- Job: hold a servo motor's stator, join its two end shields and carry its heat to still air.
- Datum: the motor's flange face, z to the rear. The housing fills z = 22 to 303.
- Stator: 224.3 mm across, z = 70 to 190, inserted from the front. It must not turn at 276 Nm with everything at 100 °C.
- Shield spigots: 223.97 mm in front, 219.97 mm behind. Eight M8 screws at each end, at (±114, ±72) and (±72, ±114).
- Four M16 flange bolts with 30 mm washers stand at (±106, ±106), with their heads beside the housing's front end, and are tightened from behind.
- On top, 124.5 mm above the axis: a terminal box on a 94 × 120 mm foot centred at z = 254, with M6 screws at z = 225 and 283, 41 mm to each side; an M8 earth stud at z = 254, 38 mm to one side; three 6 mm leads at z = 245.
- Two M8 threads take lifting eyes for the bare 57.5 kg motor, 110 mm to either side of the axis: one at z = 225, the other at z = 103. With its two brakes it weighs about 116 kg and is slung round the body and a brake's waist, not by the eyes.
- 300 a year.

The section is the same from end to end, so it is extruded in aluminium 6063-T6, sawn and bored. Aluminium also spreads the heat.

The body is 249 mm square with its corners stepped in to 82.5 mm from the axis. The steps leave 23.5 mm from each flange bolt's centre to the wall, enough for the washer and a socket. They also give a flat for each lifting eye. The thinnest wall, at the step's 10 mm fillet, is 8.8 mm round the stator.

The front bore is 224 mm, a 0.3 mm shrink fit. At 100 °C aluminium has outgrown steel by 11.5e-6 × 224 × 80 = 0.2 mm, so 0.1 mm of grip remains. Behind the stator the bore narrows to 220 mm, which makes a stop for the stack. A 36 mm hole passes the leads. The shield threads are 20 mm deep and the box threads 15 mm.

The part in build123d (millimetres):

```python
"""Motor housing."""

import math
from build123d import *

PITCH = {2.5: 0.45, 3: 0.5, 4: 0.7, 5: 0.8, 6: 1, 8: 1.25, 10: 1.5, 14: 2, 16: 2}
RUN_OUT = 3  # pitches of drilled hole under a blind thread
LEAD = 1  # lead-in on pilots, bores and shaft ends
BODY, ARM, ARM_R, STEP_R = 249, 165, 4, 10
BODY_FRONT, BODY_REAR = 22, 303
REAR_BORE = 220
TIE_AT, TIE_THREAD = (114, 72), 20
EYE_AT, EYE_THREAD = ((-110, 225), (110, 103)), 16  # for the bare motor; with its brakes it is slung round the body and a brake's waist
LEAD_HOLE_D = 36
LEAD_HOLE_Z = 245
STATOR_D = 224
SHEET, SHEETS, STACK_FRONT = 0.5, 240, 70
STACK = SHEET * SHEETS
STACK_REAR = STACK_FRONT + STACK
BOX_X = 202
NECK_X = 52
BOX_SCREWS = [(NECK_X + x, y) for x in (-29, 29) for y in (-41, 41)]
BOX_THREAD = 15
EARTH_AT = (NECK_X, -38)
EARTH_IN = 12


def broken(points):
    """The corners of a profile; (r, z, c) has its corner chamfered by c."""
    corners = []
    for before, point, after in zip([points[-1], *points], points, [*points[1:], points[0]]):
        for other in (before, after) if len(point) > 2 else ():
            share = point[2] / math.dist(point[:2], other[:2])
            corners.append(tuple(a + (b - a) * share for a, b in zip(point[:2], other)))
        corners += [point] * (len(point) == 2)
    return corners


def outline(points, radii=None, plane=Plane.XY):
    """A closed sketch through points; radii rounds corners, as {corner: radius}."""
    corners = broken(points)
    clockwise = sum((b[0] - a[0]) * (b[1] + a[1]) for a, b in zip(corners, [*corners[1:], corners[0]])) > 0
    with BuildSketch(plane) as sketch:
        Polygon(*corners[::-1 if clockwise else 1], align=None)
        for corner, radius in (radii or {}).items():
            fillet(sketch.vertices().sort_by_distance((*corner, 0))[0], radius)
    return sketch.sketch


def section(points, radii=None):
    """Half of a round piece, (r, z), to revolve about z."""
    return outline(points, radii, Plane.XZ)


def hole(*steps):
    """A stepped hole down from the origin: (diameter, depth), widest first."""
    points, top = [(0, 0)], 0
    for d, depth in steps:
        points += [(d / 2, -top), (d / 2, -depth)]
        top = depth
    with BuildPart() as part:
        revolve(section([*points, (0, -top)]))
    return part.part


def tapped(d, depth):
    return hole((d, depth), (d - PITCH[d], depth + RUN_OUT * PITCH[d]))


def from_front(z, points):
    """Places for holes that are drilled toward +z."""
    return [Location((x, y, z), (180, 0, 0)) for x, y in points]


def from_rear(z, points):
    return [Location((x, y, z)) for x, y in points]


def quarters(points):
    """Points of the first quarter, repeated all round."""
    return list(points) + [(-y, x) for x, y in points] + [(-x, -y) for x, y in points] + [(y, -x) for x, y in points]


BODY_CORNERS = dict(zip(quarters([(BODY / 2, ARM / 2), (ARM / 2, ARM / 2), (ARM / 2, BODY / 2)]), [ARM_R, STEP_R, ARM_R] * 4))
TIES = quarters([TIE_AT, TIE_AT[::-1]])


def body_outline(z):
    return outline(list(BODY_CORNERS), BODY_CORNERS, Plane.XY.offset(z))


HOUSING_BORE = [(STATOR_D / 2 + LEAD, BODY_FRONT), (STATOR_D / 2, BODY_FRONT + LEAD), (STATOR_D / 2, STACK_REAR), (REAR_BORE / 2, STACK_REAR),
                (REAR_BORE / 2, BODY_REAR - LEAD), (REAR_BORE / 2 + LEAD, BODY_REAR)]

with BuildPart() as part:
    extrude(body_outline(BODY_FRONT), BODY_REAR - BODY_FRONT)
    revolve(section([(0, BODY_FRONT), *HOUSING_BORE, (0, BODY_REAR)]), mode=Mode.SUBTRACT)
    with Locations(*from_front(BODY_FRONT, TIES), *from_rear(BODY_REAR, TIES)):
        add(tapped(8, TIE_THREAD), mode=Mode.SUBTRACT)
    with Locations(*[Location((x, ARM / 2, z), (-90, 0, 0)) for x, z in EYE_AT]):
        add(tapped(8, EYE_THREAD), mode=Mode.SUBTRACT)
    with Locations(*[Location((y, BODY / 2, BOX_X + x), (-90, 0, 0)) for x, y in BOX_SCREWS]):
        add(tapped(6, BOX_THREAD), mode=Mode.SUBTRACT)
    with Locations(Location((0, BODY / 2, LEAD_HOLE_Z), (-90, 0, 0))):
        add(hole((LEAD_HOLE_D, BODY / 4)), mode=Mode.SUBTRACT)
    with Locations(Location((EARTH_AT[1], BODY / 2, BOX_X + EARTH_AT[0]), (-90, 0, 0))):
        add(tapped(8, EARTH_IN + 2), mode=Mode.SUBTRACT)

result = part.part
```
